Pilots clip a 25 g action camera to the front of a small drone, by a cradle whose fork is 8.5 mm wide inside at its M2 cross screw and wider below. The mount for that fork sits on a flat 1.5 mm plate with two M2 holes 11.8 mm apart across the craft; the cross screw runs parallel to the line through them, and the fork's ends reach 2.5 mm below that screw. In a knock the camera pulls forward with 10 N at 22 mm above the plate, and should be cushioned; 2,000 mounts a year.

Cushioning points to a soft part, so the lug is moulded in TPU. The mould's slide pin forms the cross hole.

A knuckle rises from a bean-shaped foot 3 mm thick. Its 2.2 mm cross hole lies 7.2 mm above the plate, which leaves 2.9 mm down to the screw heads for the fork's ends, and has 1.7 mm of material over it. At that height the knuckle is about 8.3 mm wide and fits the fork. Below, it flares into the foot, so that the bending spreads out.

The foot's ears, 3.6 mm in radius, take the two screws, whose heads sit in round seats cut into the knuckle's flanks. The knock's 220 N·mm tips the lug over its front edge, about 3 mm from the screws. That pulls some 70 N on two heads, about 6 MPa in the TPU under them. The foot will give there, which softens the blow, but it has to be tested.

The part in CadQuery (millimetres):

```python
"""Nose lug."""

from math import cos, radians, sin
import cadquery as cq

M2_CLEAR = 2.2
LUG_X = 5.9
LUG_EAR_R = 3.6
LUG_EAR_T = 3
LUG_WAIST = 2.5
LUG_EDGE = 0.9
LUG_BLEND = 1.2
LUG_W, LUG_TOP_R, LUG_SET_BACK, LUG_HOLE_Z, LUG_HOLE, LUG_SEAT_D = 8.2, 2.8, 0.55, 7.2, 2.2, 3.9


def polar(r, angle, centre=(0, 0)):
    return centre[0] + r * cos(radians(angle)), centre[1] + r * sin(radians(angle))


def make_nose_lug():
    """The soft knuckle for an action camera's cradle, on a bean-shaped foot."""
    top = LUG_HOLE_Z + LUG_TOP_R
    right, left = (LUG_X, 0), (-LUG_X, 0)
    foot = (
        cq.Workplane("XY")
        .moveTo(*polar(LUG_EAR_R, -115, right))
        .threePointArc(polar(LUG_EAR_R, -12.5, right), polar(LUG_EAR_R, 90, right))
        .lineTo(-LUG_X, LUG_EAR_R)
        .threePointArc(polar(LUG_EAR_R, 192.5, left), polar(LUG_EAR_R, 295, left))
        .threePointArc((0, -LUG_WAIST), polar(LUG_EAR_R, -115, right))
        .close()
        .extrude(LUG_EAR_T)
        .faces(">Z")
        .edges()
        .fillet(LUG_EDGE)
    )

    crown = [polar(LUG_TOP_R, a, (LUG_SET_BACK, LUG_HOLE_Z)) for a in (2, 90, 178)]
    flank = [(LUG_X + 0.9, 0.5), (LUG_W / 2 + 0.6, LUG_HOLE_Z - 2), (LUG_W / 2 - 0.4, top + 0.1)]
    other_flank = [(-x, z) for x, z in reversed(flank)]
    front = (
        cq.Workplane("XZ")
        .moveTo(*flank[0])
        .spline(flank[1:], includeCurrent=True)
        .lineTo(*other_flank[0])
        .spline(other_flank[1:], includeCurrent=True)
        .close()
        .extrude(2 * LUG_EAR_R, both=True)
    )
    knuckle = (
        cq.Workplane("YZ")
        .moveTo(*crown[0])
        .threePointArc(crown[1], crown[2])
        .lineTo(0.1 - LUG_WAIST, 1)
        .lineTo(LUG_EAR_R - 0.1, 1)
        .close()
        .extrude(LUG_X + 1, both=True)
        .intersect(front)
        .edges()
        .filter(lambda e: abs(e.Center().x) > 1 and e.Center().z > 1.5)
        .fillet(1.5 * LUG_EDGE)
    )

    def in_joint(edge):
        """Whether an edge lies where the knuckle meets the foot."""
        middle = cq.Vertex.makeVertex(*edge.positionAt(0.5).toTuple())
        return all(middle.distance(body.val()) < 1e-3 for body in (foot, knuckle))

    lug = foot.union(knuckle).edges().filter(in_joint).fillet(LUG_BLEND)

    screws = cq.Workplane("XY").pushPoints([right, left]).circle(M2_CLEAR / 2).extrude(2 * LUG_EAR_T)
    lug = lug.cut(screws)
    for x in (LUG_X, -LUG_X):
        seat = cq.Solid.makeCone(LUG_SEAT_D / 2, LUG_SEAT_D / 2 + 0.1, LUG_HOLE_Z + 1, pnt=cq.Vector(x, 0, LUG_EAR_T))
        lug = lug.cut(cq.Workplane(obj=seat))
    pivot = cq.Workplane("YZ").center(LUG_SET_BACK, LUG_HOLE_Z).circle(LUG_HOLE / 2).extrude(LUG_X, both=True)
    return lug.cut(pivot)


result = make_nose_lug()
```
